- Holds the plug-in point for a gripper's lines on a robot's wrist, so that the wearing loop beyond it can be changed.
- Mounts on the upright outer face of a conduit clamp, 71 × 30 mm, under the clamp's own two M6 screws, 52 mm apart one above the other. The conduit runs level through the clamp.
- Connectors: two with M16 threads and 20 mm nuts, one with an M20 thread and 24 mm nut. They sit above the clamp, parallel to the conduit, and need a spanner on both sides.
- A cable clip for the outgoing loop is held by one M4 screw near the clamp.
- Someone may tug a connector with 100 N. The wrist shakes all day.
- Dusty hall; 400 a year.

The connectors point along the conduit while the clamp's face looks outward, so the bracket needs one right-angled fold. I laser-cut it from 5 mm S235, fold it, tap it and zinc plate it.

The flat leg is 30 mm wide over the clamp, like the clamp itself, and 32 mm beside the fold. It starts below the lower screw and rises 138 mm above the clamp's middle. The folded wall begins at 42 mm, clear of the clamp, and has its holes at 58, 88 and 120 mm. That spacing leaves about 7 mm between the corners of neighbouring nuts. The hole centres stand 30 mm off the back of the flat leg, so the nuts clear it.

A 100 N tug outward at the top connector acts 94 mm from the upper screw. Across that screw's hole 23.4 × 5 mm of metal is left, which makes about 96 MPa, well within S235.

The M4 thread for the clip sits between the two clamp screws.

CAD program (build123d, mm):

```python
"""Junction bracket. The middle of the clamp's outer face is the origin; x runs along the conduit, y up and z away from the clamp."""

import math
from collections import namedtuple
from build123d import *

STOCK = 3
PITCH = {3: 0.5, 4: 0.7, 5: 0.8, 6: 1, 8: 1.25, 10: 1.5, 12: 1.75, 14: 1.5, 16: 2, 20: 2.5, 24: 3}
CLEAR = {3: 3.4, 4: 4.5, 5: 5.5, 6: 6.6, 8: 9, 10: 11, 12: 13.5, 16: 17.5, 20: 22, 24: 26}
Clamp = namedtuple("Clamp", "bore ways length high screw screws")
LARGE_CLAMP = Clamp(42, (0,), 71, 58, 6, ((0, -26), (0, 26)))


def chain(bends):
    """A closed wire of arcs (start, middle, end) and sharp corners, with lines between them."""
    edges = []
    for here, after in zip(bends, bends[1:] + bends[:1]):
        if len(here) == 3:
            edges.append(Edge.make_three_point_arc(*here))
        if (after[0] - here[-1]).length > 1e-5:
            edges.append(Edge.make_line(here[-1], after[0]))
    return Wire(edges)


def rounded(corners):
    """The wire through corners (x, y) or (x, y, radius)."""
    points, bends = [Vector(*c[:2]) for c in corners], []
    for k, (p, corner) in enumerate(zip(points, corners)):
        if len(corner) < 3 or not corner[2]:
            bends.append([p])
            continue
        a, b = (points[k - 1] - p).normalized(), (points[(k + 1) % len(points)] - p).normalized()
        half, r = math.acos(a.dot(b)) / 2, corner[2]
        bends.append([p + a * (r / math.tan(half)), p + (a + b).normalized() * (r / math.sin(half) - r), p + b * (r / math.tan(half))])
    return chain(bends)


def outline(*corners):
    area = sum(a[0] * b[1] - a[1] * b[0] for a, b in zip(corners, corners[1:] + corners[:1]))
    return Face(rounded(corners if area > 0 else corners[::-1]))


def oblong(x0, x1, y0, y1, r=0):
    return outline((x0, y0, r), (x1, y0, r), (x1, y1, r), (x0, y1, r))


def prism(face, z0, z1):
    return Solid.extrude(Pos(0, 0, z0) * face, (0, 0, z1 - z0))


def turned(*profile):
    """A profile (r, z) or (r, z, radius), revolved about z."""
    return Solid.revolve(Plane.XZ * outline(*profile), 360, Axis.Z)


def rod(d, z0, z1, bore=0):
    return turned((bore / 2, z0), (d / 2, z0), (d / 2, z1), (bore / 2, z1))


Flat = namedtuple("Flat", "name plane size inner stock", defaults=(0, STOCK + 1))  # size: a diameter, or (length, width)
Seat = namedtuple("Seat", "name plane d depth cored lead", defaults=(0, 1))  # cored: the hole that is there before
Recess = namedtuple("Recess", "name plane d depth width bore")  # a groove or back face, reached through a bore
Drilled = namedtuple("Drilled", "name plane points d depth")
Sunk = namedtuple("Sunk", "name plane points d depth mouth")
Reamed = namedtuple("Reamed", "name plane points d depth")
Blind = namedtuple("Blind", "name plane points d depth lead", defaults=(0,))  # reamed to its floor, after a twist drill
Tapped = namedtuple("Tapped", "name plane points d depth fine", defaults=(0,))  # fine: the pitch, if it isn't the usual one
DRILL_POINT, TWIST_POINT = 140, 118


def pitch_of(cut):
    return cut.fine or PITCH[cut.d]


def drilled_depth(cut):
    return cut.depth + (3 * pitch_of(cut) if isinstance(cut, Tapped) else 2 * isinstance(cut, Reamed))


def drill_size(cut):
    return round(cut.d - (pitch_of(cut) if isinstance(cut, Tapped) else 0.2 * isinstance(cut, (Reamed, Blind))), 2)


def cutters(cuts):
    """The metal that a list of machined features takes away."""
    solids = []
    for cut in cuts:
        if isinstance(cut, Flat) and isinstance(cut.size, tuple):
            tool = prism(oblong(-cut.size[0] / 2, cut.size[0] / 2, -cut.size[1] / 2, cut.size[1] / 2, 10), 0, cut.stock)
        elif isinstance(cut, Flat):
            tool = rod(cut.size, 0, cut.stock, cut.inner)
        elif isinstance(cut, Seat):
            mouth = [(cut.d / 2, -cut.lead), (cut.d / 2 + cut.lead, 0)] if cut.lead else [(cut.d / 2, 0)]
            tool = turned((0, -cut.depth), (cut.d / 2, -cut.depth), *mouth, (0, 0))
        elif isinstance(cut, Recess):
            tool = rod(cut.d, -cut.depth - cut.width, -cut.depth)
        elif isinstance(cut, Blind):
            mouth = [(cut.d / 2, -cut.lead), (cut.d / 2 + cut.lead, 0)] if cut.lead else [(cut.d / 2, 0)]
            tool = turned((0, -cut.depth - cut.d / 2 / math.tan(math.radians(TWIST_POINT / 2))), (cut.d / 2, -cut.depth), *mouth, (0, 0))
        else:
            r, deep = drill_size(cut) / 2, drilled_depth(cut)
            mouth = getattr(cut, "mouth", cut.d) / 2
            step = [] if isinstance(cut, Drilled) else [(r, r - mouth)] if isinstance(cut, Sunk) else [(r, -cut.depth), (mouth, -cut.depth)]
            tool = turned((0, -deep - r / math.tan(math.radians(DRILL_POINT / 2))), (r, -deep), *step, (mouth, 0), (0, 0))
        solids += [cut.plane.location * Pos(*p) * tool for p in getattr(cut, "points", [(0, 0)])]
    return solids


def pierced(face, *holes):
    """A flat outline with round holes: (diameter, places), ..."""
    with BuildSketch() as flat:
        add(face)
        for d, places in holes:
            with Locations(*places):
                Circle(d / 2, mode=Mode.SUBTRACT)
    return flat.face()


Flange = namedtuple("Flange", "a b face")
Folding = namedtuple("Folding", "base flanges thickness radius")


def folded(work):
    t, r = work.thickness, work.radius
    with BuildPart() as piece:
        extrude(work.base, t, (0, 0, 1))
        for flange in work.flanges:
            a, along = Vector(flange.a), Vector(flange.b) - Vector(flange.a)
            out = along.normalized().cross(Vector(0, 0, 1))
            edge = Plane(a, along, out) * oblong(0, along.length, 0, t)
            add(Solid.revolve(edge, 90, Axis(a + Vector(0, 0, t + r), -along)))
            extrude(Plane(a + out * r + Vector(0, 0, t + r), along, out) * flange.face, t, out)
    return piece.part


JUNCTION_T, JUNCTION_HALF, JUNCTION_OUT, JUNCTION_ROW = 5, 16, 20, (58, 88, 120)  # supply, fieldbus, air
JUNCTION_CLIP = Tapped("clip screw", Plane(Pos(0, 14, JUNCTION_T) * Rot(0, 0, 180)), [(0, 0)], 4, JUNCTION_T + 2)


def junction_sheet():
    low, top = JUNCTION_ROW[0] - 16, JUNCTION_ROW[-1] + 18
    face = pierced(outline((2 - JUNCTION_HALF, -36, 5), (JUNCTION_HALF, -36, 5), (JUNCTION_HALF, top, 5), (-JUNCTION_HALF, top), (-JUNCTION_HALF, low), (2 - JUNCTION_HALF, low)),
                   (CLEAR[LARGE_CLAMP.screw], LARGE_CLAMP.screws))
    wall = pierced(outline((0, 0), (top - low, 0), (top - low, 2 * JUNCTION_OUT, 8), (0, 2 * JUNCTION_OUT, 8)),
                   *[(d + 0.3, [(top - y, JUNCTION_OUT)]) for d, y in zip((16, 16, 20), JUNCTION_ROW)])
    return Folding(face, [Flange((-JUNCTION_HALF, top), (-JUNCTION_HALF, low), wall)], JUNCTION_T, JUNCTION_T)


with BuildPart() as bracket:
    add(folded(junction_sheet()))
    add(cutters([JUNCTION_CLIP]), mode=Mode.SUBTRACT)

result = bracket.part
```
